- Job: carry loose boxes, up to 175 mm deep and 35 mm high, in one unit of a 19-inch rack, held at the front posts only. Boxes mustn't slide off front or back.
- Datum: rack centreline, the unit's bottom line, front face of the posts.
- Screws: M6 with 12 mm washers, at 232.55 mm either side, 6.35 and 38.1 mm up.
- Front: 482.6 mm wide, at most 43.66 mm high, in a 44.45 mm unit.
- Opening between posts: 450 mm. Depth: under 220 mm.
- Load: 147 N spread over the floor, plus 250 N sideways, without lasting bend. Other equipment sits directly above and below.
- Mass: under 1.5 kg.
- Indoors, no fan: air must rise through the floor. Cables get tied to it.
- Needs an earth path to the posts; light grey.
- 4,000 a year.

At 200 mm deep, each side puts 7.26 N·m into its ear, a couple of about 229 N between the screws. In 1.3 mm sheet that bends the ear to about 234 MPa, so I use S355-strength steel, ordered as cold-rolled HC380LA. A 2 mm sheet would weigh 1.7 kg.

One punched blank with six folds makes ears, walls, floor and lips without a joint. The 13 mm lips stiffen the 442 mm wide floor and keep boxes on it; folded down, they would leave too little height. The walls taper to the rear as the moment falls. Wide, round reliefs part the ear folds from the wall folds.

The floor sits 1 mm above the ears' lower edge to leave room for sag. The 10.5 × 7 mm screw slots absorb post spacing and fold error. Ten 45° slots pass air and cable ties. The shelf is powder coated, except for the ear backs, which stay bare for earth.

The model, in FreeCAD:

```python
"""Shelf. The right half is built and mirrored. Origin: midway between the lower front edges of the ears,
which is 0.725 mm above the unit's bottom line and 1.3 mm in front of the posts' front face."""

import FreeCAD as App
import Part
from FreeCAD import Vector

T = 1.3
BEND_R = 2  # inside every fold, 1.5 T for this grade
FOLD = BEND_R + T
CORNER_R = 2  # corners of the ears, the front lip and the wall ends
PANEL_W = 482.6
HEIGHT = 43  # with its tolerance and the coat, within the 43.66 of a 1U panel
SCREW_PITCH_X, SCREW_PITCH_Z = 465.1, 31.75
EAR_SLOT_L, EAR_SLOT_W = 10.5, 7
BODY_W, DEPTH = 442, 200
FLOOR_Z = 1
FRONT_LIP_L, REAR_LIP_L, LIP_H = 431, 434, 13
TAPER_Y, WALL_END_Z = 50, 18  # where the walls begin to slope, and their top at the rear
HOOK_D, HOOK_Y, HOOK_Z = 4, 190, 9.5  # hole for a paint hook or a cable tie, clear of the brake's die
VENT_L, VENT_W, VENT_ANGLE = 50, 5, -45
VENT_PITCH, VENT_COLUMNS, VENT_ROWS = 70, 5, 2
SLIT_W = 2  # beside each end of a lip
SLIT_DEPTH = 5  # of the rear slits, from the back
NOTCH_W, NOTCH_H = 7, 5  # parts an ear's fold from its wall's; wide and round to spread the stress

X, Y, Z = Vector(1, 0, 0), Vector(0, 1, 0), Vector(0, 0, 1)


def block(low, high):
    """Box between two opposite corners."""
    size = [b - a for a, b in zip(low, high)]
    return Part.makeBox(*size, Vector(*low))


def outermost(shape, along, toward):
    """Straight edges parallel to one direction that lie farthest toward another."""
    parallel = [
        edge
        for edge in shape.Edges
        if isinstance(edge.Curve, Part.Line) and edge.Curve.Direction.cross(along).Length < 1e-6
    ]
    limit = max(edge.CenterOfMass.dot(toward) for edge in parallel) - 1e-6
    return [edge for edge in parallel if edge.CenterOfMass.dot(toward) > limit]


def folded_sheet(outside, inside, folds):
    """Folded sheet, from the blocks that its outside and inside faces bound; folds selects the edges to round."""
    outside = outside.makeFillet(FOLD, outermost(outside, *folds))
    inside = inside.makeFillet(BEND_R, outermost(inside, *folds))
    return outside.cut(inside)


def slot(length, width, height):
    """Round-ended slot along X, centred on the origin and extruded along Z."""
    r = width / 2
    x = length / 2 - r
    outline = Part.Wire([
        Part.LineSegment(Vector(-x, -r, 0), Vector(x, -r, 0)).toShape(),
        Part.Arc(Vector(x, -r, 0), Vector(x + r, 0, 0), Vector(x, r, 0)).toShape(),
        Part.LineSegment(Vector(x, r, 0), Vector(-x, r, 0)).toShape(),
        Part.Arc(Vector(-x, r, 0), Vector(-x - r, 0, 0), Vector(-x, -r, 0)).toShape(),
    ])
    return Part.Face(outline).extrude(Vector(0, 0, height))


front_x, rear_x, wall_x, ear_x = FRONT_LIP_L / 2, REAR_LIP_L / 2, BODY_W / 2, PANEL_W / 2
lip_z, notch_y = FLOOR_Z + LIP_H, FOLD + NOTCH_W / 2

# Floor with both lips; the front one is the shorter
floor = folded_sheet(
    block((0, 0, FLOOR_Z), (rear_x, DEPTH, lip_z)),
    block((0, T, FLOOR_Z + T), (rear_x, DEPTH - T, lip_z)),
    (X, -Z),
)
floor = floor.cut(block((front_x, 0, FLOOR_Z), (front_x + SLIT_W, notch_y, lip_z)))
floor = floor.makeFillet(CORNER_R, outermost(floor, Y, X - Y + Z))

# Wall, tapered toward the rear
wall = folded_sheet(
    block((rear_x, notch_y, FLOOR_Z), (wall_x, DEPTH, HEIGHT)),
    block((rear_x, notch_y, FLOOR_Z + T), (wall_x - T, DEPTH, HEIGHT)),
    (Y, X - Z),
)
taper = Part.makePolygon([
    Vector(wall_x, TAPER_Y, HEIGHT),
    Vector(wall_x, DEPTH, WALL_END_Z),
    Vector(wall_x, DEPTH, HEIGHT),
    Vector(wall_x, TAPER_Y, HEIGHT),
])
wall = wall.cut(Part.Face(taper).extrude(Vector(-T, 0, 0)))
wall = wall.cut(Part.makeCylinder(HOOK_D / 2, T, Vector(wall_x - T, HOOK_Y, HOOK_Z), X))
wall = wall.makeFillet(CORNER_R, outermost(wall, X, Y + Z))

# Ear with its two screw slots
ear = folded_sheet(
    block((wall_x - T, 0, 0), (ear_x, notch_y, HEIGHT)),
    block((wall_x, T, 0), (ear_x, notch_y, HEIGHT)),
    (Z, -X - Y),
)
ear = ear.makeFillet(CORNER_R, outermost(ear, Y, X))
ear_slot = slot(EAR_SLOT_L, EAR_SLOT_W, T).rotated(Vector(), X, -90)
for z in (HEIGHT - SCREW_PITCH_Z) / 2, (HEIGHT + SCREW_PITCH_Z) / 2:
    ear = ear.cut(ear_slot.translated(Vector(SCREW_PITCH_X / 2, 0, z)))

shelf = floor.multiFuse([wall, ear]).removeSplitter()

# Reliefs in the floor, then the front one on up the wall
relief_h = NOTCH_H - NOTCH_W / 2
rear_slit = slot(2 * SLIT_DEPTH, SLIT_W, relief_h).rotated(Vector(), Z, 90)
shelf = shelf.cut(rear_slit.translated(Vector(rear_x + SLIT_W / 2, DEPTH, FLOOR_Z)))
notch = Vector(wall_x, notch_y, FLOOR_Z)
shelf = shelf.cut(slot(2 * FOLD + NOTCH_W, NOTCH_W, relief_h).translated(notch))
shelf = shelf.cut(slot(2 * NOTCH_H, NOTCH_W, FOLD).rotated(Vector(), Y, -90).translated(notch))

shelf = shelf.fuse(shelf.mirror(Vector(), X)).removeSplitter()

# Vents
vent = slot(VENT_L, VENT_W, T).rotated(Vector(), Z, VENT_ANGLE)
for column in range(VENT_COLUMNS):
    for row in range(VENT_ROWS):
        x = (column - (VENT_COLUMNS - 1) / 2) * VENT_PITCH
        y = DEPTH / 2 + (row - (VENT_ROWS - 1) / 2) * VENT_PITCH
        shelf = shelf.cut(vent.translated(Vector(x, y, FLOOR_Z)))

result = shelf
Part.show(result)
```
